- Centres a robot's limb on a disc of its drive, the output's or the idler's opposite, before the screws go in. The drive slides in between two closed ears, so nothing may stand out of the disc until it is in place.
- Datum: drive axis, at the disc's outer face.
- Disc: an annular groove 1.5 mm deep, 10 mm outside and 7.2 mm inside.
- Ear: lies on the disc, 1.5 or 2 mm thick, with a 10.2 mm hole.
- A screw head 7 mm across must pass through the middle afterwards.
- Four or eight M2 screws on a 16 mm circle carry the torque.
- Goes in by hand, stays in during falls, and comes out with a hook when the drive is changed.
- 1,600 a year.

The ring has to slip through the ear and then hold in the groove by itself. It is turned from acetal, which gives enough to be pushed in by hand. The inner end lies on the groove's floor, so in a smooth bore a hook would find nothing to catch. The bore therefore has a hook groove of its own, 0.8 mm wide and 0.5 mm deep. It starts 0.1 mm above the disc's core, which ends 0.5 mm below the disc's face, and leaves 0.8 mm of wall behind it. It lies at mid-height, so it serves whichever end went in first.

The outside is 10.07 mm. That is 0.07 mm of interference in the 10 mm groove, and 0.13 mm of clearance in the ear's 10.2 mm hole as the ring slips through. The groove then squeezes it towards 10 mm, so the clearance can grow to 0.2 mm, and the limb sits within 0.1 mm of the axis. The bore is 7.4 mm: it clears the groove's 7.2 mm core and passes the 7 mm screw head.

At 3 mm high it fills the groove and stands 1.5 mm proud, flush with the thinner ear and 0.5 mm below the thicker one's face. Both outer edges have a 0.3 mm chamfer, so the ring starts straight whichever end goes first. It only locates; the screws carry the torque.

The model, in build123d:

```python
"""Centring ring for a disc of the drive. It is pushed in by hand through the closed ear once the drive is in place, centres the limb for its screws, and must come out again to change the drive.
z = 0 is the ring's inner end, on the groove's floor, 1.5 mm below the disc's outer face; +z points out of the disc."""

from build123d import *

T = 1.5
BOSS_D = 10
SEAT_D = 7.4
EDGE = 0.3
RECESS = 1.5
RING_PRESS = 0.07
HOOK_W, HOOK_DEPTH = 0.8, 0.5  # the groove in the bore, by which a hook pulls the ring out


def contour(*corners):
    """A closed outline through corners (x, y), or (x, y, radius) where it is rounded."""
    points = [c[:2] for c in corners]
    if sum(a[0] * b[1] - b[0] * a[1] for a, b in zip(points, points[1:] + points[:1])) < 0:
        points.reverse()
    with BuildSketch() as outline:
        Polygon(*points, align=None)
        for x, y, radius in (c for c in corners if len(c) == 3):
            fillet(outline.vertices().sort_by_distance((x, y, 0))[0], radius)
    return outline.sketch


def turned(*profile):
    """The solid of revolution about z through corners (radius, z)."""
    with BuildPart() as part:
        revolve(Plane.XZ * contour(*profile), Axis.Z)
    return part.part


def centring_profile():
    outside, high = (BOSS_D + RING_PRESS) / 2, RECESS + T
    return [(outside - EDGE, 0), (outside, EDGE), (outside, high - EDGE), (outside - EDGE, high)]


outside = centring_profile()

bore, high = SEAT_D / 2, outside[-1][1]
# At mid-height, just above the disc's core, which ends at z = 1
upper, lower = (high + HOOK_W) / 2, (high - HOOK_W) / 2
hook_groove = [(bore, upper), (bore + HOOK_DEPTH, upper), (bore + HOOK_DEPTH, lower), (bore, lower)]

result = turned((bore, 0), *outside, (bore, high), *hook_groove)
```
